Design the visible cover that wraps the front half of a serving robot's base, above its lidar slot. In mm from the floor midway between the wheels (x left, y rear, z up), it starts at z 186, meets a rear cover at y 20 and pillars at z 292, and surrounds a black top cover whose camera recesses need it no higher than z 228 there. It follows an oval base 510 wide and 544 long. The slot's back wall, which ends just under this cover, runs from (0, -160), rounded 60, towards (±250, -66).

It fixes to a steel deck, underside z 202, with holes at (±60, -205) and (±205, -92). A depth camera, 80 × 20 × 20, has its front at (0, -260, 213), looks 30° down and must see from 8° to 52° below level, through a 1.5 thick window. Technicians take the cover off forwards once the front part of the black top cover, ahead of y -72, is off; the rest stays on. It is wiped daily and knocked now and then; 3,000 a year.

At 3,000 a year a mould pays, and a white ABS skin 3 mm thick stands knocks and wiping. The walls lean outward by 1° toward the top, which is the draft. A turned-in floor at z 186 forms the slot's upper edge.

The camera's pocket is the hard part. Its throat is 76 wide and flares to about 85 at the mouth, where the curved skin cuts it off. The floor of the pocket falls forward at 30° to a lip at z 198. From the camera's front the lip lies 15 down and 11 ahead, which is 54° below level, so the 52° view just clears it. This pocket needs a slide in the mould. I hollow its floor from below to keep the plastic thin. A plain box-shaped hollow would miss that at two places: its upper rear edge would leave only 0.6 to the window's seat, too thin to fill soundly, and the skin before it would stay 5 thick at the middle, where a sink mark is likely. So the hollow keeps 2.5 off the seat, and its front follows the skin's curve, 3 behind the outer face at the foot and 3.4 at the top, for draft. Below that the skin thins over the rounded lower edge and ends in a 60° rim, 0.7 above the cover's underside.

Four bosses reach up to the deck and take thread-forming screws from above, so none shows. The part ends 0.4 short of the rear cover at y 20 and is open behind, so it pulls off forwards. Between the camera recesses its edge rises to z 247.

CAD program (build123d, mm):

```python
"""Front band."""

import math
from functools import cache
from build123d import *

WALL = 3  # of the large mouldings
GAP = 0.4  # between neighbouring covers
DRAFT = math.tan(math.radians(1))
WELL_WALL = 2.5
BOSS_D, PILOT_D = 6.4, 2.3  # for 2.9 thread-forming screws
BASE_HALF_W, BASE_HALF_L = 255, 272
BASE_FRONT_CORNER = (52, 70, 190)  # centre and radius
BASE_REAR_CORNER = (95, 115, 150)
SLOT_Z0 = 158
SLOT_Z1 = 186
BAND_Z = 291.6
GUARD_Z = 405
BAND_SEAM_Y = 20
BAND_NOSE_Z, BAND_DIP_Z = 247, 228
BAND_NOSE = [(-92, BAND_DIP_Z - 1, 0), (92, BAND_DIP_Z - 1, 0), (72, BAND_NOSE_Z, 6), (-72, BAND_NOSE_Z, 6)]  # between the camera scoops
BAND_EDGE = [(-400, BAND_DIP_Z, 0), (-157, BAND_DIP_Z, 10), (-134, 270, 8), (-72, BAND_Z, 40), (132, BAND_Z, 0), (135, GUARD_Z - 1, 12), (400, GUARD_Z - 1, 0), (400, 600, 0), (-400, 600, 0)]
SLIT_W, SLIT_MOUTH_W, SLIT_Z0, SLIT_Z1, SLIT_SILL = 76, 98, 198, 216, 7.5  # the floor camera's pocket; its sill lies so far under the lenses
SCOOP_AT, SCOOP_TURN, SCOOP_TILT = (127, -221, 250), 25, 40  # middle of a camera window; it looks outward and up
WINDOW_T = 1.5
LINER_APEX = -160
LINER_END = (250, -66)
FLOOR_CAMERA_AT, FLOOR_CAMERA_TILT = (0, -260, 213), -30  # it sees from 8 to 52 degrees down: the floor from 166 ahead of its front
DECK_Z = 207
DECK_T = 5
DECK_UNDER = DECK_Z - DECK_T
BAND_SCREWS = [(60, -205), (205, -92)]
SIDES = (-1, 1)
DOWN = (0, 0, -1)
FAR = 2000


def both_sides(points, *z):
    return [(s * p[0], *p[1:], *z) for p in points for s in SIDES]


def oblong(w, h, r, x=0, y=0):
    return [(x - w / 2, y - h / 2, r), (x + w / 2, y - h / 2, r), (x + w / 2, y + h / 2, r), (x - w / 2, y + h / 2, r)]


def outline(corners, inset=0):
    """The face inside counter-clockwise corners, with its edges moved in by inset (one number, or one an edge)."""
    n, edges, ends = len(corners), [], []
    insets = inset if isinstance(inset, tuple) else (inset,) * n
    points = [Vector(c[0], c[1]) for c in corners]
    for k, p in enumerate(points):
        a, b = (p - points[k - 1]).normalized(), (points[(k + 1) % n] - p).normalized()
        turn = math.atan2(a.cross(b).Z, a.dot(b))
        p += (b * insets[k - 1] - a * insets[k]) / math.sin(turn)
        r = corners[k][2] and max(corners[k][2] - math.copysign(1, turn) * min(insets[k - 1], insets[k], key=abs), 0.3 * corners[k][2])
        reach = r * math.tan(abs(turn) / 2)
        ends.append((p - a * reach, p + (b - a).normalized() * (r / math.cos(turn / 2) - r), p + b * reach))
    for k, (start, mid, end) in enumerate(ends):
        if corners[k][2]:
            edges.append(Edge.make_three_point_arc(start, mid, end))
        edges.append(Edge.make_line(end, ends[(k + 1) % n][0]))
    return Face(Wire(edges))


def base_plan(inset=0):
    """The base's oval of ten tangent arcs."""
    edges = []
    for way, (cx, cy, r) in ((-1, BASE_FRONT_CORNER), (1, BASE_REAR_CORNER)):
        a, b, r, centre = BASE_HALF_W - inset, BASE_HALF_L - inset, r - inset, Vector(cx, cy)
        side_r = (cy**2 + (a - cx) ** 2 - r**2) / (2 * (a - cx - r))
        end_r = (cx**2 + (b - cy) ** 2 - r**2) / (2 * (b - cy - r))
        u, v = (centre - Vector(a - side_r, 0)).normalized(), (centre - Vector(0, b - end_r)).normalized()
        half = [Vector(a, 0), Vector(a - side_r, 0) + (u + Vector(1, 0)).normalized() * side_r, centre + u * r, centre + (u + v).normalized() * r, centre + v * r]
        points = [p * way for p in (*half, Vector(0, b), *(Vector(-p.X, p.Y) for p in half[::-1]))]
        edges += [Edge.make_three_point_arc(*points[k : k + 3]) for k in range(0, 10, 2)]
    return Face(Wire(edges))


def walled(levels, t, past):
    """The levels of the room inside a wall t; it runs on past the open end."""
    way, many = math.copysign(1, levels[-1][0] - levels[0][0]), max(len(i) if isinstance(i, tuple) else 1 for _, i, _ in levels)
    rows = [(z * way, i if isinstance(i, tuple) else (i,) * many, r) for z, i, r in levels]
    slopes = [[(q - p) / (b[0] - a[0]) for p, q in zip(a[1], b[1])] for a, b in zip(rows, rows[1:])]
    out = []
    for k, (z, insets, r) in enumerate(rows):
        near = slopes[max(k - 1, 0) : k + 1]
        a, b = (math.atan(sum(s) / many) for s in (near[0], near[-1]))
        shift = -past if k == 0 else -t if k == len(slopes) else -t * math.sin((a + b) / 2) / math.cos((b - a) / 2)
        moved = tuple(max(i + s[e] * shift + t * math.hypot(1, s[e]) for s in near) for e, i in enumerate(insets))
        out.append(((z + shift) * way, moved if many > 1 else moved[0], r and max(r - t, 0.8)))
    return out


def body(plan, levels, t=0, on=Plane.XY, past=1):
    """A drafted solid through levels, from its open to its closed end; with t, the room inside that wall."""
    levels = walled(levels, t, past) if t else levels
    with BuildPart() as solid:
        loft([Pos(0, 0, z) * (plan(i) if callable(plan) else outline(plan, i)) for z, i, _ in levels], ruled=True)
        for z, _, r in levels:
            if r:
                fillet([e for e in solid.edges() if all(abs((e @ u).Z - z) < 1e-3 for u in (0, 0.5, 1))], r)
    return on * solid.part


def zone(x0=-FAR, x1=FAR, y0=-FAR, y1=FAR, z0=-FAR, z1=FAR):
    return Solid.make_box(x1 - x0, y1 - y0, z1 - z0, Plane((x0, y0, z0)))


def prism(corners, z0, z1, on=Plane.XY, inset=0):
    return on * Solid.extrude(Pos(0, 0, z0) * outline(corners, inset), (0, 0, z1 - z0))


def facing(at, turn, tilt, side=1):
    """A plane that looks to the front, turned outward and tilted up."""
    return Plane(Pos(side * at[0], *at[1:]) * Rot(0, 0, side * turn) * Rot(90 - tilt, 0, 0))


def along(at, way):
    return Plane(tuple(at), z_dir=tuple(way))


def rod(at, way, d, length, taper=0):
    """A pin from at along way; taper is its draft in degrees."""
    return Solid.make_cone(d / 2, d / 2 + length * taper * DRAFT, length, along(at, way)) if taper else Solid.make_cylinder(d / 2, length, along(at, way))


def add_bosses(tips, way, length, pilot, skin=None, d=BOSS_D, hole=PILOT_D):
    """Adds screw bosses to the part being built; they run from their tips along way into the wall."""
    for at in tips:
        add(rod(at, way, d, length, 1) & skin if skin else rod(at, way, d, length, 1))
        add(rod(at, way, hole, pilot, -0.5), mode=Mode.SUBTRACT)


def cut(*tools):
    for tool in tools:
        add(tool, mode=Mode.SUBTRACT)


SCOOPS = [facing(SCOOP_AT, SCOOP_TURN, SCOOP_TILT, s) for s in SIDES]
CAMERAS = [*(s.offset(-WALL - 1) for s in SCOOPS), facing(FLOOR_CAMERA_AT, 0, FLOOR_CAMERA_TILT)]
SLIT_SEAT = CAMERAS[2].offset(WINDOW_T + 0.5)


@cache
def band_skin(t=0):
    return body(base_plan, [(GUARD_Z, 1 - (GUARD_Z - SLOT_Z1) * DRAFT, 0), (SLOT_Z1, 1, 6)], t)


def liner_line(behind):
    """All that lies behind the lidar slot's back wall."""
    x, y = LINER_END
    reach = LINER_APEX + (y - LINER_APEX) * 300 / x
    return [(-300, reach + behind, 0), (0, LINER_APEX + behind, 60), (300, reach + behind, 0), (300, 400, 0), (-300, 400, 0)]


def over_band():
    return prism(BAND_EDGE, -400, 400, Plane.YZ) - prism(BAND_NOSE, 200, 401, Plane.XZ)


def slit_ramp(drop):
    """The room over the pocket's sloping floor, or over a plane so far under it."""
    sill, lip = SLIT_SEAT.from_local_coords((0, -SLIT_SILL, 0)), Vector(0, 1 - BASE_HALF_L, SLIT_Z0)
    return Plane(lip, (1, 0, 0), Vector(1, 0, 0).cross(sill - lip)).offset(-drop) * zone(z0=0)


def slit_pocket():
    flare = (SLIT_MOUTH_W - SLIT_W) / 2
    funnel = body(oblong(SLIT_W, 40, 3, y=SLIT_Z1 - 20), [(BASE_HALF_L - 16, 0, 0), (BASE_HALF_L - 6, -0.2, 0), (BASE_HALF_L, (-0.4, -flare, -0.4, -flare), 0)], on=Plane.XZ)
    return funnel & slit_ramp(0) & (SLIT_SEAT * zone(z0=0))


def slit_coring():
    """Hollows the pocket's floor from below; it follows the skin in front and keeps off the window's seat."""
    hollow = body(oblong(SLIT_W + 2, 15, 1, y=7.5 - BASE_HALF_L), [(SLOT_Z1 - 1, 0, 0), (SLIT_Z1, 0.5, 0)]) - slit_ramp(WELL_WALL)
    behind_skin = body(base_plan, [(SLOT_Z1 - 1, WALL + 1, 0), (SLIT_Z1, WALL + 1.5, 0)])  # the skin's own inset is 1 at its foot
    return hollow & behind_skin & (SLIT_SEAT.offset(WELL_WALL) * zone(z0=0))


with BuildPart() as band:
    add(band_skin())
    cut(band_skin(WALL), over_band(), zone(y0=BAND_SEAM_Y - GAP))
    cut(prism(liner_line(4), SLOT_Z0, DECK_Z) & zone(-190, 190))
    housing = body(oblong(SLIT_W + 8, 35, 2, y=-BASE_HALF_L), [(SLOT_Z1 + 1, 0, 0), (SLIT_Z1 + WELL_WALL, 0.6, 0)])
    add(housing & band_skin(1) & (SLIT_SEAT * zone(z0=0)))
    cut(slit_pocket(), slit_coring())
    add_bosses(both_sides(BAND_SCREWS, DECK_UNDER), DOWN, 14, 13)

result = band.part
```
